This is the front end of a small coreless motor, and everything in the motor is lined up from it. Depths are behind its front face.

- Gearhead side: a 10 mm locating bore, 3 mm deep, and three M2 screws on a 16 mm circle, one at 90 degrees, entering 3 mm.
- Front bearing: 7 mm outside, 3 wide, from 1 mm ahead to 2 mm deep.
- Magnet tube: spigot 6.05 mm in diameter and 4.5 long, its 8 mm shoulder at 7 mm depth.
- Magnet: 13.5 mm outside, front end at 7 mm, with a slot 1.6 mm wide and deep that must stay at 180 degrees.
- Housing: 19.6 mm bore, front edge at 0.6 mm, narrowing to 18 mm from 4.8 mm on, with a keyway at 0 degrees, 2.1 mm wide and reaching 11 mm from the axis.
- The winding, 14.2 mm inside and 17.5 outside, turns from 5.8 mm on.
- The winding's smallest air gap is 0.25 mm, so all must run true.

Pilot, bearing seat, tube bore and housing seat all share one axis, and a 0.25 mm air gap hangs on them. That makes this a turned part, in free-cutting steel.

A pilot of 9.98 mm stands 1 mm forward and holds part of the bearing's 7.02 mm seat, which is sized for retaining compound. Behind it, a 6.0 mm bore grips the magnet tube with 0.05 mm of press. A hub of 9.6 mm reaches back to 7 mm, inside the winding, and makes that bore 5 mm long. The disc itself ends at 4.5 mm, 1.3 mm clear of the winding.

The housing presses on a 19.64 mm seat and stops at a 22.4 mm rim, 0.6 mm thick. To set the angles I drill two pin holes. One, 1.55 mm wide and 6 mm off the axis, leads a pin into the magnet's slot. The other is 2.05 mm, runs radially, and holds a pin for the housing's keyway.

CAD program (build123d, mm):

```python
"""Motor flange. Origin: the motor's front face; z points forward, so depths behind it are negative. The key pin stands out along x; the pole pin lies opposite."""

from build123d import *

MOTOR_RIM_D, MOTOR_RIM_L = 22.4, 0.6
LEAD_IN = 0.3
HOUSING_PRESS = 0.04
BOND = 0.02
PIN_BOND = 0.05  # drilled holes of the clocking pins, for retaining compound
PILOT_PLAY = 0.02
M2 = 2
DOWEL_D = 2
FLANGE_SEAT_D = 19.6
KEY_TO = 10.9
KEY_PIN_L, KEY_PIN_Z = 6, -2.6
POLE_PIN_D = 1.5
POLE_PIN_R = 6
MOTOR_PILOT_D, MOTOR_PILOT_L = 10, 1
MOTOR_FLANGE_L, MOTOR_HUB_D, MOTOR_HUB_L = 4.5, 9.6, 2.5
MOTOR_SCREWS = 3
MOTOR_SCREW_CIRCLE = 16
MOTOR_SCREW_ANGLE = 90  # from the keyway
MOTOR_BEARING = (3, 7, 3)  # 683, shielded
MOTOR_SEAT_D = MOTOR_BEARING[1] + BOND
TUBE_SPIGOT_D = 6
UP = (Align.CENTER, Align.CENTER, Align.MIN)
DOWN = (Align.CENTER, Align.CENTER, Align.MAX)


def rim(builder, d, z):
    """The edges of a piece that lie on the circle of diameter d about its axis, at height z."""
    circles = builder.edges().filter_by(GeomType.CIRCLE)
    return [e for e in circles if abs(2 * e.radius - d) < 0.005 and (e.arc_center - Vector(0, 0, z)).length < 0.005]


seat_d, seat_l = MOTOR_SEAT_D, MOTOR_BEARING[2]
with BuildPart() as flange:
    Cylinder(MOTOR_RIM_D / 2, MOTOR_RIM_L, align=DOWN)
    Cylinder((FLANGE_SEAT_D + HOUSING_PRESS) / 2, MOTOR_FLANGE_L, align=DOWN)
    Cylinder(MOTOR_HUB_D / 2, MOTOR_FLANGE_L + MOTOR_HUB_L, align=DOWN)
    Cylinder((MOTOR_PILOT_D - PILOT_PLAY) / 2, MOTOR_PILOT_L, align=UP)
    with Locations((0, 0, MOTOR_PILOT_L)):
        CounterBoreHole(TUBE_SPIGOT_D / 2, seat_d / 2, seat_l)
    chamfer(rim(flange, MOTOR_PILOT_D - PILOT_PLAY, MOTOR_PILOT_L) + rim(flange, seat_d, MOTOR_PILOT_L), LEAD_IN)
    chamfer(rim(flange, FLANGE_SEAT_D + HOUSING_PRESS, -MOTOR_FLANGE_L) + rim(flange, TUBE_SPIGOT_D, -MOTOR_FLANGE_L - MOTOR_HUB_L), LEAD_IN)
    with PolarLocations(MOTOR_SCREW_CIRCLE / 2, MOTOR_SCREWS, MOTOR_SCREW_ANGLE):
        Hole(M2 / 2)
    with Locations((-POLE_PIN_R, 0)):
        Hole((POLE_PIN_D + PIN_BOND) / 2)
    with BuildSketch(Plane.YZ.offset(KEY_TO - KEY_PIN_L)):
        with Locations((0, KEY_PIN_Z)):
            Circle((DOWEL_D + PIN_BOND) / 2)
    extrude(amount=KEY_PIN_L, mode=Mode.SUBTRACT)

result = flange.part
```
